A robotic mower trims along walls and kerbs with its right side, and this guard takes the scrapes there in place of the skirt.

- Skirt wall in plan at 47 mm above the lawn, in mm back from the nose and right of the centre line: (11, 54), (19, 102), (36, 142), (67, 177), (108, 203), (163, 215), (229, 216), (315, 216). It leans inward by 3.4° going up.
- Cover the wall from about 52 mm right of the centre line to about 315 mm behind the nose.
- Room in height: from 45 mm above the lawn to the skirt's ledge at 92 mm.
- Stand no more than 10 mm off the wall.
- Stay clear of the skirt's side lip, which starts 315.5 mm behind the nose, stands about 8 mm off the wall and reaches up to 68 mm above the lawn.
- Four 3.4 mm holes in the skirt, 64 mm above the lawn and square to the wall, lie about 75, 175, 290 and 405 mm along it from a point 14 mm right of the centre line. They take 2.9 x 9.5 mm stainless tapping screws, driven from inside; the skirt is 3.5 mm thick.
- Knocks of up to 0.8 J (12.1 kg at 0.36 m/s), grit and sun.
- 20,000 a year, in an accent colour.

The guard has to wrap a corner, take knocks and be cheap to replace. Polypropylene is tough and slides along stone, and injection moulding gives the curved back in one shot. It must be a UV-stabilised impact copolymer, because plain polypropylene turns brittle in the sun.

The wall turns through nearly 90°, so no square-on mould opening works. I open the mould diagonally, at 135° to the direction aft, which shares the angle between the nose end and the side end. The back is hollowed to a 2.4 mm wall, because a solid bar about 8 mm deep would sink and cool slowly.

Four pads in the hollow take the screws. Each is flared on the side that would otherwise lie in the mould's shadow. The pads are moulded solid, 6 mm high and up to 13.5 mm long at the front, so they set the cooling time and may leave shallow sink marks. Their 2.3 mm pilot holes follow the wall's normal, not the mould's opening, so they are drilled in a jig, 6.7 mm deep. Thirteen scooped teeth break up the curved front. Their crests, which take the knocks, keep the 2.4 mm wall, but it thins to about 2 mm on their long faces and 1.4 mm on their steep ones. The two screws in that stretch sit behind crests, where the full depth is left.

The nose end slants, and at its foot it meets the wall 7 mm further out than GUARD_START. So GUARD_START is 45, and the cover begins 52 mm right of the centre line; a GUARD_START of 52 would leave 6 mm bare that should be covered. The rear end clears the skirt's side lip by about 1 mm at 65 mm above the lawn, where it comes closest. That takes end cuts of -11 and 17 in guard_body; with -12 and 16 there would be no gap for moulding tolerance. GUARD_END_X stays at -204, because the skirt's lip is set out from it and would move along.

CAD program (CadQuery, mm):

```python
"""Side guard.

It is worked out with the mower's nose at x = -519, x pointing aft, y to the right of the centre line and z up from the lawn.
The finished part has its origin 99 mm behind the nose, 180 mm right and 64 mm up; its x points up and its z the way the mould opens.
"""

import math
import cadquery as cq
from cadquery import Edge, Face, Solid, Vector, Wire


def polar(radius, degrees):
    return (radius * math.cos(math.radians(degrees)), radius * math.sin(math.radians(degrees)))


def rectangle(x0, x1, y0, y1):
    return [(x0, y0), (x1, y0), (x1, y1), (x0, y1)]


WALL = 3.5
FLANK_Z = 40
ROOF = [(-530, 112), (-490, 141), (-460, 161), (-420, 182), (-360, 200), (-280, 212), (-200, 216.5), (-100, 217.5), (0, 218.5), (140, 220)]
HOOD_TAIL = [((-72, 106), (-68, 116, 213), (-52, 138)), ((-46, 104), (-45, 113, 214), (-40, 120)), ((0, 104), (0, 113, 214), (0, 118)),
             ((36, 104), (37, 113, 214), (37, 118)), ((68, 94), (73, 102, 214), (76, 107)), ((94, 68), (101, 72, 214), (106, 75)),
             ((102, 35), (109, 36, 214), (114, 37)), ((103, 0), (110, 0, 214), (115, 0))]
HOOD_ROWS = [((-490, 0), (-501, 0, 112), (-512, 0)), ((-488, 45), (-499, 48, 114), (-510, 50)), ((-477, 75), (-486, 86, 121), (-497, 93)),
             ((-458, 102), (-465, 118, 132), (-478, 130)), ((-430, 126), (-436, 144, 146), (-445, 158)), ((-395, 142), (-399, 165, 159), (-404, 178)),
             ((-350, 151), (-351, 178, 170), (-353, 189)), ((-290, 155), (-290, 183, 176), (-290, 194)), ((-238, 157), (-220, 184, 176), (-220, 195)),
             ((-203, 155), (-160, 184, 176), (-158, 195)), ((-170, 145), (-125, 175, 178), (-108, 190)), ((-135, 130), (-108, 154, 193), (-80, 180)),
             ((-100, 113), (-91, 131, 206), (-60, 162)), *HOOD_TAIL]
RIM_Z, HOOD_GAP, SKIRT_LEAN = 47, WALL + 0.7, 0.06
SKIRT_START_Y = 13
SKIRT_RIGHT = [(-511, 14), (-508, 54), (-500, 102), (-483, 142), (-452, 177), (-411, 203), (-356, 215), (-290, 216), (-220, 216), (-139, 216)]
GUARD_START, GUARD_END_X, GUARD_TOP, GUARD_DEPTH, GUARD_WALL, GUARD_TEETH = 45, -204, 90, 7.5, 2.4, 13  # the slanted nose end meets the wall 7 mm further out than GUARD_START
GUARD_RIBBED = (0.115, 0.545)
GUARD_PULL = 135
GUARD_SCREWS = [0.15, 0.348, 0.58, 0.81]  # fractions of the right wall from the nose
GUARD_SCREW_Z, GUARD_PILOT = 64, 6.7


def outline(points):
    """The edges of a closed polygon."""
    return [Edge.makeLine(a, b) for a, b in zip(points, points[1:] + points[:1])]


def flank(a, b):
    """The ruled face between two edges: a plane where they allow it."""
    p, q, r, s = a.startPoint(), a.endPoint(), b.endPoint(), b.startPoint()
    if a.geomType() == "LINE" and abs((q - p).cross(s - p).normalized().dot(r - p)) < 1e-8:
        return Face.makeFromWires(Wire.makePolygon([p, q, r, s], close=True))
    return Face.makeRuledSurface(a, b)


def solid(faces):
    return Solid.makeSolid(cq.Shell.makeShell(faces)).fix()


def lofted(rings):
    """A ruled loft through flat outlines that have the same edges."""
    ends = [Face.makeFromWires(Wire.assembleEdges(ring)) for ring in (rings[0], rings[-1])]
    return solid(ends + [flank(a, b) for low, high in zip(rings, rings[1:]) for a, b in zip(low, high)])


def spacing(points):
    steps = [0.0]
    for a, b in zip(points, points[1:]):
        steps.append(steps[-1] + (b - a).Length)
    return steps


def square_curve(points, steps):
    """A smooth line through points that crosses the centre plane at a right angle at both ends."""
    slopes = [(points[i + 1].y - points[i].y) / (steps[i + 1] - steps[i]) for i in (0, len(points) - 2)]
    return Edge.makeSpline(points, tangents=[Vector(0, slope, 0) for slope in slopes], parameters=steps, scale=False)


def inset(rings, depth, steps):
    """The rings of points above the lowest, moved into the body so that the faces between them lie depth further in."""
    moved = []
    for j in range(1, len(rings)):
        line, points = square_curve(rings[j], steps), []
        for i, point in enumerate(rings[j]):
            along = line.tangentAt(steps[i], mode="parameter")
            normals = [along.cross(rings[k + 1][i] - rings[k][i]).normalized() for k in (j - 1, j) if k < len(rings) - 1]
            a, b = normals[0], normals[-1]
            points.append(point + (a + b) * (depth / (1 + a.dot(b))))
        moved.append(points)
    return moved


roof_line = Edge.makeSpline([Vector(x, -300, z) for x, z in ROOF])


def roof_z(x):
    low, high = 0.0, 1.0
    for _ in range(40):
        middle = (low + high) / 2
        if roof_line.positionAt(middle).x < x:
            low = middle
        else:
            high = middle
    return roof_line.positionAt((low + high) / 2).z


def hood_run():
    """The hood's crease and top on the right, moved in by the gap to the skirt."""
    crease = [Vector(x, y, z) for _, (x, y, z), _ in HOOD_ROWS]
    top = [Vector(x, y, roof_z(x)) for (x, y), _, _ in HOOD_ROWS]
    foot = [Vector(x, y, FLANK_Z) for _, _, (x, y) in HOOD_ROWS]
    steps = spacing([(a + b) * 0.5 for a, b in zip(crease, top)])
    return inset([foot, crease, [b + (b - a) * 0.3 for a, b in zip(crease, top)]], HOOD_GAP, steps)


def right_rim():
    """The lower edge of the skirt's right wall."""
    crease, top = (ring[:len(SKIRT_RIGHT)] for ring in hood_run())
    rim = [Vector(x, y, RIM_Z) for x, y in SKIRT_RIGHT]
    crease[0], top[0] = (p + Vector(0, SKIRT_START_Y, 0) for p in (crease[0], top[0]))
    steps = spacing([(a + b + c) * (1 / 3) for a, b, c in zip(rim, crease, top)])
    line = Edge.makeSpline(rim, parameters=steps)
    inward = [line.tangentAt(step, mode="parameter").cross(Vector(0, 0, 1)) for step in steps]
    return Edge.makeSpline([p - (n * SKIRT_LEAN + Vector(0, 0, 1)) * 7 for p, n in zip(rim, inward)], parameters=steps)


rim_line = right_rim()


def right_wall(along, z, out=0):
    """The point of the skirt's right wall at a fraction of its run from the nose, and the wall's normal."""
    outward = Vector(0, 0, 1).cross(rim_line.tangentAt(along))
    rise = z - rim_line.startPoint().z
    point = rim_line.positionAt(along) + outward * (out - SKIRT_LEAN * rise) + Vector(0, 0, rise)
    return point, (outward + Vector(0, 0, SKIRT_LEAN)).normalized()


def along_wall(section, start=0, end=0.95, count=18):
    """The section (out from the wall, z) swept along the skirt's right wall."""
    stations = [start + (end - start) * k / count for k in range(count + 1)]
    rails = [Edge.makeSpline([right_wall(s, z, out)[0] for s in stations], parameters=stations) for out, z in section]
    faces = [Face.makeRuledSurface(a, b) for a, b in zip(rails, rails[1:] + rails[:1])]
    ends = [[rail.startPoint() for rail in rails], [rail.endPoint() for rail in rails]]
    return solid(faces + [Face.makeFromWires(Wire.makePolygon(points, close=True)) for points in ends])


def guard_body(depth=0):
    """The guard with its back filled in, or with depth the hollow in its back."""
    low, top, out = RIM_Z + depth, GUARD_TOP - depth * 1.1, GUARD_DEPTH - depth
    bar = along_wall([(-4, low - 0.6), (out, low), (out + 1, top - 7 + depth * 0.6), (out - 2, top - 3.5 + depth * 0.3), (-4, top + 1.5)])

    end = GUARD_END_X - depth * 1.6
    tail = lofted([
        outline([Vector(x, y, z) for x, z in ((end - cut, 30), (end - cut, 65), (end - cut - 49, 100), (-100, 100), (-100, 30))])
        for y, cut in ((205, -11), (230, 17))
    ])  # about 1 mm clear of the skirt's side lip
    nose = (
        cq.Workplane("XY", origin=(0, 0, 30))
        .polyline([(-530, 0), (-490, 0), (-490, GUARD_START + depth * 1.5), (-505, GUARD_START + 2 + depth * 1.5), (-530, GUARD_START + 37 + depth * 1.5)])
        .close()
        .extrude(70)
    )
    body = cq.Workplane(obj=bar).cut(tail).cut(nose)

    scoops = []
    for k in range(GUARD_TEETH):
        a, b, c = (GUARD_RIBBED[0] + (GUARD_RIBBED[1] - GUARD_RIBBED[0]) * (k + f) / GUARD_TEETH for f in (0.03, 0.72, 0.97))
        rings = []
        for z, deep in ((44, 5.2), (74 + depth, 4), (79 + depth, -0.4)):
            corners = ((a, GUARD_DEPTH + 1.2), (b, GUARD_DEPTH + 1 - deep), (c, GUARD_DEPTH + 1.2), (b, 20))
            rings.append(outline([right_wall(s, z, o - depth * 0.9)[0] for s, o in corners]))
        scoops.append(lofted(rings))
    return cq.Workplane(obj=body.val().cut(*scoops)).clean()


def behind_guard():
    """All that lies behind the guard's back, seen along the way its mould opens."""
    stations, pull, across = [k / 18 for k in range(19)], Vector(*polar(1, GUARD_PULL), 0), Vector(*polar(1, GUARD_PULL - 90), 0)
    rings = []
    for z in (15, 120):
        back = Edge.makeSpline([right_wall(s, z, 0.3)[0] for s in stations], parameters=stations)
        start, end = back.startPoint() - across * 60, back.endPoint() + across * 60
        corners = [back.endPoint(), end, end - pull * 200, start - pull * 250, start, back.startPoint()]
        rings.append([back, *(Edge.makeLine(a, b) for a, b in zip(corners, corners[1:]))])
    return lofted(rings)


def guard_pad(along):
    """A screw pad in the guard's hollow, flared on the side that would lie in the mould's shadow."""
    foot, normal = right_wall(along, GUARD_SCREW_Z)
    plane = cq.Plane(origin=foot, xDir=normal.cross(Vector(0, 0, 1)), normal=normal)
    pull = Vector(*polar(1, GUARD_PULL), 0)
    shadow = GUARD_DEPTH * pull.dot(plane.xDir) / pull.dot(normal)
    sections = [(rectangle(-2.6, 2.6, -2.6, 2.6), 0.05), (rectangle(min(shadow, 0) - 3, max(shadow, 0) + 3, -3, 3), GUARD_DEPTH)]
    return lofted([outline([plane.toWorldCoords((x, y, z)) for x, y in corners]) for corners, z in sections])


def guard_hollow():
    hollow = guard_body(GUARD_WALL).union(cq.Workplane(obj=behind_guard()))
    return cq.Workplane(obj=hollow.val().cut(*[guard_pad(along) for along in GUARD_SCREWS])).clean()


def guard_pilot(along):
    foot, normal = right_wall(along, GUARD_SCREW_Z)
    return Solid.makeCylinder(2.3 / 2, GUARD_PILOT + 1, foot - normal, normal)


# The guard's own z is the way its mould opens.
guard_place = cq.Location(cq.Plane(origin=(-420, 180, GUARD_SCREW_Z), xDir=(0, 0, 1), normal=(*polar(1, GUARD_PULL), 0)))
into = guard_place.inverse

cutters = [guard_hollow().val(), *(guard_pilot(along) for along in GUARD_SCREWS)]
guard = guard_body().val().moved(into).cut(*[cutter.moved(into) for cutter in cutters])

result = cq.Workplane(obj=guard).clean()
```
